We need the floor of a small quadcopter's body, 300 a year. Datum: centre of the motor square, x right, y to the nose.

These are held to it by screws from below, M3 unless noted:
- four arm screws at (±27.6, ±27.6); the arms are 14 mm wide there
- board stack, 30.5 mm square, centred
- posts, 5 mm across, at (±12.6, ±25.6), (±13.5, 71.2) and (±13.5, -85.5)
- a transmitter at y -54.7: 20 mm square M3 or 25.5 mm square M2; keep a spare 30.5 mm square M3 pattern

Two upright side plates plug in with tabs 7.9 x 2 mm at x ±13.6, y 41.5 and 58. A soft bumper has keys 2.2 mm wide, reaching 5.3 mm aft of each nose screw. A tie holds a 16 mm wide buzzer at y 39.5.

The arms are 4 mm thick and lie on this plate. The arm, stack and middle post screws also hold a 2 mm laminate clamp plate on top of them.

Each arm brings 15 N upward and 1.3 N m; the rear posts together press down with 18 N. The transmitter's soldered board sits 3 mm above the plate, the stack's lowest 8.5 mm. Use is outdoors, with crashes. Keep it light.

Everything here is a hole position in one flat piece, so I rout it from 2 mm phenolic laminate. It insulates under the soldered boards and has about half the density of aluminium. It is also more brittle, which I accept for a plate that is cheap to replace.

The outline, 163 x 69 mm, runs from one screw to the next. Lobes of 7 mm radius match the arms and leave 5.4 mm of laminate round the arm screws, where the moment enters. The ears at nose and tail have a 3 mm radius. That leaves only 1.4 mm round a 3.2 mm hole, so they are the first place to look after a crash.

The side plates' slots are 9 x 2.1 mm with 0.8 mm corners, which a small cutter can reach. The bumper's keyways, 2.4 mm wide, open into the nose holes. The transmitter's four M2 holes are 2.2 mm, since 2.0 mm would leave the screws no clearance; 0.8 mm of laminate remains between them and the spare M3 holes. Six windows and a 10 mm centre hole save weight. The rear posts' 18 N still makes only 65 MPa.

The arms load it harder: two side by side bend its middle with up to 2.7 N m. Alone, the 23 mm of laminate beside the centre hole would see about 174 MPa and break. Screwed up tight with the clamp plate, 6 mm away between mid-planes, it takes a pull of about 10 MPa instead. So it must not fly without the clamp plate.

CAD program (build123d, mm):

```python
"""Bottom plate."""

import math
from build123d import *

PLATE = 2
HALF_BODY = 16.5
M3_HOLE = 3.2
M2_HOLE = 2.2
POST_X, NOSE_Y, TAIL_Y = 13.5, 71.2, -85.5  # front and rear standoffs
MID_X, MID_Y = 12.6, 25.6  # the four middle standoffs
EAR_R = 3
LOBE_AT, LOBE_R = 39, 7  # outer arm screw, and the plates' lobes round it
WAIST_X, WAIST_R = 32.5, 16  # the hollow between two lobes
STACK = 30.5  # 30.5 x 30.5 M3 flight stack pattern
VTX_Y, VTX_POSTS, VTX_EARS = -54.7, 20, 25.5  # rear bay: 20 x 20 M3 and 25.5 x 25.5 M2 patterns
SIDE_X = 12.6
TABS = (41.5, 58)
TAB_SLOT = (2.1, 9, 0.8)
NOSE_KEY = (4.2, 2.4)
BUZZER = (16, 14, 8)
BUZZER_Y = 39.5


def turned(x, y, angle):
    c, s = math.cos(math.radians(angle)), math.sin(math.radians(angle))
    return x * c - y * s, x * s + y * c


def both(points):
    return [(side * p[0], *p[1:]) for p in points for side in (1, -1)]


def square(pitch, y=0):
    return both([(pitch / 2, y + pitch / 2), (pitch / 2, y - pitch / 2)])


def mirrored(right):
    """A whole outline from its right half, which runs from tail to nose."""
    return [*right, *((-p[0], *p[1:]) for p in reversed(right) if p[0])]


def tangent_outline(circles, grow=0):
    """The face inside a line drawn anticlockwise round circles (x, y, r). A negative r is a hollow, 0 a sharp corner."""
    circles = [(Vector(x, y), r + grow if r else 0) for x, y, r in circles]
    ways = [math.atan2((b - a).Y, (b - a).X) + math.asin((r - s) / (b - a).length) for (a, r), (b, s) in zip(circles, circles[1:] + circles[:1])]
    on = lambda centre, r, way: centre + Vector(math.sin(way), -math.cos(way)) * r
    edges = []
    for k, (centre, r) in enumerate(circles):
        come, go, sign = ways[k - 1], ways[k], math.copysign(1, r)
        if r:
            sweep_angle = sign * (sign * (go - come) % math.tau)
            edges.append(Edge.make_three_point_arc(on(centre, r, come), on(centre, r, come + sweep_angle / 2), on(centre, r, go)))
        edges.append(Edge.make_line(on(centre, r, go), on(*circles[(k + 1) % len(circles)], go)))
    return Face(Wire(edges))


def rounded(corners, radius):
    """A polygon with its corners rounded."""
    area = sum(a[0] * b[1] - a[1] * b[0] for a, b in zip(corners, [*corners[1:], corners[0]]))
    face = Face(Wire.make_polygon(corners if area > 0 else corners[::-1]))
    return face.fillet_2d(radius, face.vertices())


LOBE_XY = turned(LOBE_AT, 0, 45)[0]
LOBES, STACK_POSTS, MID_POSTS = square(2 * LOBE_XY), square(STACK), both([(MID_X, MID_Y), (MID_X, -MID_Y)])
NOSE_POSTS, TAIL_POSTS = both([(POST_X, NOSE_Y)]), both([(POST_X, TAIL_Y)])
TAB_PLACES = both([(SIDE_X + PLATE / 2, y) for y in TABS])
NOSE_OUTLINE = [(POST_X, NOSE_Y, EAR_R), (8.3, 72.3, -2), (0, 72.5, 2)]


def nose_keyways(play=0):
    """A slot aft of each nose screw, for the bumper's key."""
    return [Pos(x, y - NOSE_KEY[0] / 2) * SlotCenterToCenter(NOSE_KEY[0], NOSE_KEY[1] - 2 * play, 90, mode=Mode.PRIVATE) for x, y in NOSE_POSTS]


fore, aft = VTX_Y + STACK / 2, VTX_Y - STACK / 2
with BuildPart() as plate:
    with BuildSketch():
        add(tangent_outline(mirrored([
            (7, TAIL_Y - 5, -4), (POST_X, TAIL_Y, EAR_R), (17.3, aft - 4.7, -1.5), (STACK / 2, aft, EAR_R), (16.7, aft + 4.6, -1.5),
            (16.7, fore - 4.6, -1.5), (STACK / 2, fore, EAR_R), (17.7, fore + 4.2, -1.5), (18.2, -30.9, -2), (LOBE_XY, -LOBE_XY, LOBE_R),
            (WAIST_X, 0, -WAIST_R), (LOBE_XY, LOBE_XY, LOBE_R), (HALF_BODY + 2, 31.2, -2), *NOSE_OUTLINE])))
        add(rounded(mirrored([(0, 55), (8.5, 59.5), (8.5, 64.5), (0, 69.3)]), 1.5), mode=Mode.SUBTRACT)  # six-sided window near the nose
        for y, width, length in ((48.7, 16, 4.4), (29.3, 11, 6.4), (-36.5, 11, 9), (VTX_Y, 11, 12), (-80.5, 15, 7)):  # lightening windows
            with Locations((0, y)):
                RectangleRounded(width, length, 2, mode=Mode.SUBTRACT)
        with Locations(*both([(9.5, -74)])):
            SlotOverall(6, 2.4, mode=Mode.SUBTRACT)  # spare slots for cable ties
        with Locations(*both([(BUZZER[0] / 2 + 1.15, BUZZER_Y)])):
            SlotOverall(5, 2.3, rotation=90, mode=Mode.SUBTRACT)  # for the buzzer's tie
        with Locations(*TAB_PLACES):
            RectangleRounded(*TAB_SLOT, mode=Mode.SUBTRACT)
        add(nose_keyways(), mode=Mode.SUBTRACT)
        Circle(5, mode=Mode.SUBTRACT)
    extrude(amount=PLATE)
    with Locations(*LOBES, *STACK_POSTS, *MID_POSTS, *NOSE_POSTS, *TAIL_POSTS, *square(VTX_POSTS, VTX_Y), *square(STACK, VTX_Y)):
        Hole(M3_HOLE / 2)
    with Locations(*square(VTX_EARS, VTX_Y)):
        Hole(M2_HOLE / 2)

result = plate.part
```
